In a hand-operated diaphragm valve for dry, high purity inert gas, a ring round the inlet hole must seal when thin metal foils are pressed onto it, against 17.2 bar from below or with vacuum beyond; it may give off neither particles nor vapour. Its pocket in the steel body is 11 mm in bore and 3 mm deep, over a 7 mm gas hole, and the top 0.7 mm of the pocket's wall is folded in to 10.3 mm diameter once the ring is in place. The foils are driven by a button with a 50 mm radius crown, which closes with 750 N and brings their lowest point to 3 mm above the pocket's floor; a hand that shuts harder should end on the metal wall, and 2,400 rings are needed a year for use from -40 to 66 °C.

PCTFE suits a seat that must seal under a steady load without shedding: it gives off little vapour and creeps less than PTFE. It serves from -40 to 66 °C, though it softens toward the hot end and creeps more there. It is turned from rod, with the sealing land cut in the first chucking.

The land is dished to the button's 50 mm radius, so the foils touch its whole width together. After the edge chamfers it runs from 7.3 to 10 mm diameter, and 750 N / 36.7 mm² gives about 20 MPa. Its outer edge stands about 0.25 mm above the pocket's wall. The plastic therefore seals first, and the metal catches the foils if the seat is squeezed further.

The foot is 11.08 mm across, a light press in the 11 mm pocket. Above 2.3 mm the outside slopes in to 10.3 mm, which gives the folded wall a shoulder to hold. The 7 mm bore carries on the gas hole without a step.

The model, in FreeCAD:

```python
"""Valve seat. Its land is dished to the button's crown."""

import math
import FreeCAD as App
import Part
from FreeCAD import Vector

EDGE = 0.3  # broken edges
V_LIP_Z = 22
V_TROUGH_Z = 19
V_BORE = 7
V_SEAT_D, V_SEAT_TIGHT, V_NOSE_D, CRIMP_H = 11, 0.08, 10.3, 0.7
BUTTON_CROWN = 50
V_SEAT_H = V_LIP_Z - V_TROUGH_Z


def half_section(*corners):
    """Half section of a round piece, from (diameter, height) corners."""
    points = [Vector(d / 2, 0, z) for d, z in corners]
    return Part.Face(Part.makePolygon(points + points[:1]))


def rim(piece, d, z):
    """The round edge of diameter d at height z."""
    circles = [e for e in piece.Edges if isinstance(e.Curve, Part.Circle)]
    return [e for e in circles
            if abs(2 * e.Curve.Radius - d) < 0.01 and (e.Curve.Center - Vector(0, 0, z)).Length < 0.01]


def sag(radius, d):
    """How far a crown of that radius falls back at diameter d."""
    return radius - math.sqrt(radius ** 2 - d ** 2 / 4)


foot, land = V_SEAT_D + V_SEAT_TIGHT, [(d, V_SEAT_H + sag(BUTTON_CROWN, d)) for d in (V_NOSE_D, V_BORE)]
section = half_section((V_BORE, 0), (foot, 0), (foot, V_SEAT_H - CRIMP_H), (V_NOSE_D, V_SEAT_H), *land)
seat = section.revolve(Vector(0, 0, 0), Vector(0, 0, 1), 360)
seat = seat.makeChamfer(0.15, rim(seat, *land[0]) + rim(seat, *land[1]))
seat = seat.makeChamfer(EDGE, rim(seat, foot, 0))

result = seat
Part.show(result)
```
